This part holds a 5 kg welding wire spool, and the eye that guides its wire, on the side of a robot's turret.

Datum: the turret pad's face, at the middle of its four screws. Sizes are in mm, given as out / back / up.

- Turret pad: M6 threads at back ±25, up ±10. The pad is 74 wide and 40 high.
- Spool spindle: its axis points out, at back -1, up 70. Its flange clamps the 2 mm thick spool cover against the bracket's face, which is at out 41. Three M5 screws lie on a 64 circle, at 30°, 150° and 270° from back towards up.
- Eye plate: lies on a face tilted 12° to the rear. Two M4 screws at 78 / 68.2 / 201.9 and 78 / 98.5 / 195.4.
- Load: 200 N downward at the spool's middle, out 88, which covers fast swings.
- Spatter and dust; 400 a year.

Three mounting faces at different depths and angles suit one strip of bent sheet. At 400 a year, laser cutting and a press brake need no special tooling, while a casting would need a pattern and machining on all three faces.

The sheet is 5 mm mild steel. The load bends the foot most: 200 N × 86 mm = 17.2 N m on a section 74 mm wide, less two 6.6 mm screw holes, gives 68 MPa, under a third of the yield stress. The thickness also gives the M5 and M4 screws six to seven turns of thread, so no nuts are needed behind the spindle or under the lip.

Two opposite bends step the plate out from the pad to the spindle's plane. The upright then leans to the rear and ends in a 62 mm wide lip, bent outward by 50 mm and tilted 12° for the eye plate. All three bends have a 5 mm inside radius, so one punch does them.

Three holes lie too near the bends to be cut in the flat sheet, as bending would pull them out of shape: the edge of the spindle's lowest M5 hole is 1.5 mm from the start of a bend, and those of the foot's two upper holes are 5.7 mm from one. So the laser only marks their centres, on the sheet's outer side, and these three are drilled, and the M5 tapped, after bending. A standard drill is long enough to reach the foot's holes past the 36 mm step.

CAD program (CadQuery, mm):

```python
"""Spool bracket. x points out, y back and z up; the brief's datum is at (94, 91, 182)."""

import math
import cadquery as cq

CLEAR = {2.5: 2.9, 3: 3.4, 4: 4.5, 5: 5.5, 6: 6.6, 8: 9, 10: 11}  # ISO 273

SIDE_FACE = 94
SPOOL_BRACKET_SCREWS = [(y, z) for y in (66, 116) for z in (172, 192)]
SPOOL_AT = (90, 252)
BRACKET_T, BRACKET_X, BRACKET_Y, BRACKET_Z, BEND_R = 5, 130, (54, 128), (162, 206), 5
BRACKET_HEAD, BRACKET_TILT, BRACKET_HEAD_WIDTH, BRACKET_LIP = (168, 382), 12, 62, 50  # middle of the top edge
TILT = math.radians(BRACKET_TILT)
BRACKET_TOP = cq.Plane((BRACKET_X, *BRACKET_HEAD), (1, 0, 0), (0, math.sin(TILT), math.cos(TILT)))
EYE_SCREWS = [(42, -9), (42, 22)]


def head(along, down):
    """A point of the upright, measured from the middle of the tilted top edge, as (y, z)."""
    return BRACKET_TOP.toWorldCoords((0, along, -down)).toTuple()[1:]


t, r, (z0, z1), x0, x1 = BRACKET_T, BEND_R, BRACKET_Z, SIDE_FACE, BRACKET_X
bend = r + t  # outer radius of a bend
half = BRACKET_HEAD_WIDTH / 2
low = z1 + bend
k = math.sqrt(0.5)

# foot, with the bends at both ends of its shelf
foot = (
    cq.Workplane("XZ", origin=(0, BRACKET_Y[1], 0))
    .moveTo(x0, z0)
    .lineTo(x0 + t, z0)
    .lineTo(x0 + t, z1 - r)
    .threePointArc((x0 + bend - r * k, z1 - r + r * k), (x0 + bend, z1))
    .lineTo(x1 - r, z1)
    .threePointArc((x1 - r + bend * k, low - bend * k), (x1 + t, low))
    .lineTo(x1, low)
    .threePointArc((x1 - r + r * k, low - r * k), (x1 - r, z1 + t))
    .lineTo(x0 + bend, z1 + t)
    .threePointArc((x0 + bend - bend * k, z1 - r + bend * k), (x0, z1 - r))
    .close()
    .extrude(BRACKET_Y[1] - BRACKET_Y[0])
)

# the spool bracket's upright, between its two bends
upright = (
    cq.Workplane("YZ", origin=(x1, 0, 0))
    .polyline([
        (BRACKET_Y[0], low),
        (BRACKET_Y[1], low),
        (BRACKET_Y[1] + 4, 262),
        head(half, bend + 3),
        head(half, bend),
        head(-half, bend),
        head(-half, bend + 3),
        (106, 318),
        (BRACKET_Y[0], 284),
    ])
    .close()
    .extrude(t)
)
for y, z, radius in [(BRACKET_Y[1] + 4, 262, 20), (106, 318, 30), (BRACKET_Y[0], 284, 20)]:
    upright = upright.edges(cq.selectors.NearestToPointSelector((x1 + t / 2, y, z))).fillet(radius)

# lip, with the bend below it
lip = (
    cq.Workplane(cq.Plane(BRACKET_TOP.origin, (1, 0, 0), (0, -math.cos(TILT), math.sin(TILT))))
    .moveTo(0, -bend)
    .lineTo(t, -bend)
    .threePointArc((bend - r * k, -bend + r * k), (bend, -t))
    .lineTo(BRACKET_LIP, -t)
    .lineTo(BRACKET_LIP, 0)
    .lineTo(bend, 0)
    .threePointArc((bend - bend * k, -bend + bend * k), (0, -bend))
    .close()
    .extrude(half, both=True)
)

bracket = foot.union(upright).union(lip)

# the lowest M5 hole and the foot's upper two are drilled after bending
bracket = (
    bracket
    .copyWorkplane(cq.Workplane("YZ", origin=(x1 + t, *SPOOL_AT)))
    .polarArray(64 / 2, 30, 360, 3)
    .hole(5, t)
    .copyWorkplane(cq.Workplane(BRACKET_TOP))
    .pushPoints(EYE_SCREWS)
    .hole(4, t)
    .copyWorkplane(cq.Workplane("YZ", origin=(x0 + t, 0, 0)))
    .pushPoints(SPOOL_BRACKET_SCREWS)
    .hole(CLEAR[6], t)
)

result = bracket
```
